- Two keys on a robot's wrist, pressed by the hand that leads the arm.
- Datum: the axis and end face of a round housing, about 49 in radius here.
- The key board's top is flat, 44.5 from the axis. Its switches sit at 51 and 73 along the housing; keep 1.8 above the board free over each.
- Pocket round the board: radius 16 about the point at 73, joined to a slot of radius 9.5 that runs from 51 to 73.
- A cover 1.8 thick lies on the housing over the pocket, with openings 14 across at 51 and 27 across at 73.
- The keys must be found by touch, and keep out dust and wiping water.
- Quantity: 200 a year.

One piece of pressed silicone gives both keys and their springs, and closes both openings. Silicone sealant closes the gap round its edge.

Its outline is the pocket's less 0.3 a side, and its top follows the housing. The cover overlaps the edge all round and traps it, so it needs no fastener. But the edge is flush with the housing, so the cover doesn't squeeze it: left dry, the 0.3 gap would lead water that creeps between the two down to the board. So that gap is filled all round with neutral-cure silicone sealant, which bonds to the keypad and doesn't corrode the board. It is wiped flush, and cures for a day before the cover goes on. The housing round the pocket is masked for the wiping, because the cover's adhesive film won't hold on smeared silicone.

Each key hangs on a web 0.45 thick and about 1.7 wide; between the keys they share it, and there it is at least 2.5 wide. That is thin enough to give under a finger, and it closes the opening. A groove from below forms the web and leaves an outer wall 1 mm wide standing on the board. The key's underside stops 1.8 above the board, clear of its switch until pressed.

The keys taper slightly and pass the openings with 0.5 to 0.7 a side. They stand 0.4 above the cover, so a thumb finds them. The different sizes, about 13 and 26 across, tell them apart without looking.

CAD program (CadQuery, mm):

```python
"""Keypad. Each key hangs over its switch on a thin web."""

import cadquery as cq

CAP_H = 7


class Joint:
    """A joint's sizes. z runs from the housing's output face toward its cap, x along its branch."""

    def __init__(s):
        s.rim_z = s.length - CAP_H


class Small(Joint):
    r, top_r, length, straight = 49, 46.5, 150, 45


SMALL = Small()
PAD_T = 1.8
KEYS = ((73, 13), (51, 6.5))  # along the housing, and radius
KEY_FLOOR, KEY_FLANGE, KEY_PCB, SWITCH_H = 43.5, 3, 1, 1.8  # pocket under the keys
KEY_WEB_W, KEY_WEB_T = 1.5, 0.45


def barrel_section(j, grown=0):
    """Half section of a housing's barrel: straight, then narrowing in a long arc."""
    return (
        cq.Workplane("XZ")
        .lineTo(j.r + grown, 0)
        .lineTo(j.r + grown, j.straight)
        .bezier(
            [(j.r + grown, (j.straight + j.rim_z) / 2), (j.top_r + grown, j.rim_z)],
            includeCurrent=True,
        )
        .lineTo(0, j.rim_z)
        .close()
    )


def barrel(j, grown=0):
    return barrel_section(j, grown).revolve(360, (0, 0, 0), (0, 1, 0))


def keyhole(plane, grown, height):
    """The outline round both keys, extruded; the plane's y runs along the housing."""
    (z0, r0), (z1, r1) = KEYS
    width = 2 * (r1 + grown)
    slot = (
        cq.Workplane(plane)
        .pushPoints([(0, (z0 + z1) / 2)])
        .slot2D(z0 - z1 + width, width, 90)
        .extrude(height)
    )
    return cq.Workplane(plane).pushPoints([(0, z0)]).circle(r0 + grown).extrude(height).union(slot)


def cone(plane, z, bottom_r, top_r, height, start=0):
    """A cone standing on the plane, z along the housing."""
    return cq.Workplane(
        obj=cq.Solid.makeCone(bottom_r, top_r, height, plane.toWorldCoords((0, z, start)), plane.zDir)
    )


KEY_PLANE = cq.Plane(origin=(-KEY_FLOOR, 0, 0), xDir=(0, -1, 0), normal=(-1, 0, 0))

base = cq.Workplane(KEY_PLANE).workplane(offset=KEY_PCB).plane

# the 0.3 round it is filled with silicone sealant
flange = keyhole(base, KEY_FLANGE - 0.3, 10).intersect(barrel(SMALL))

keys = cq.Workplane(base)
for z, r in KEYS:
    keys = keys.union(cone(base, z, r + 0.2, r - 0.4, 10))
keys = keys.intersect(barrel(SMALL, PAD_T + 0.4))

# room for the switches, and a groove up to the web
room = keyhole(base, KEY_WEB_W + 0.2, 10).intersect(barrel(SMALL, -KEY_WEB_T))
for z, r in KEYS:
    room = room.cut(cone(base, z, r - 0.1, r + 0.3, 10, SWITCH_H))

result = flange.union(keys).cut(room)
```
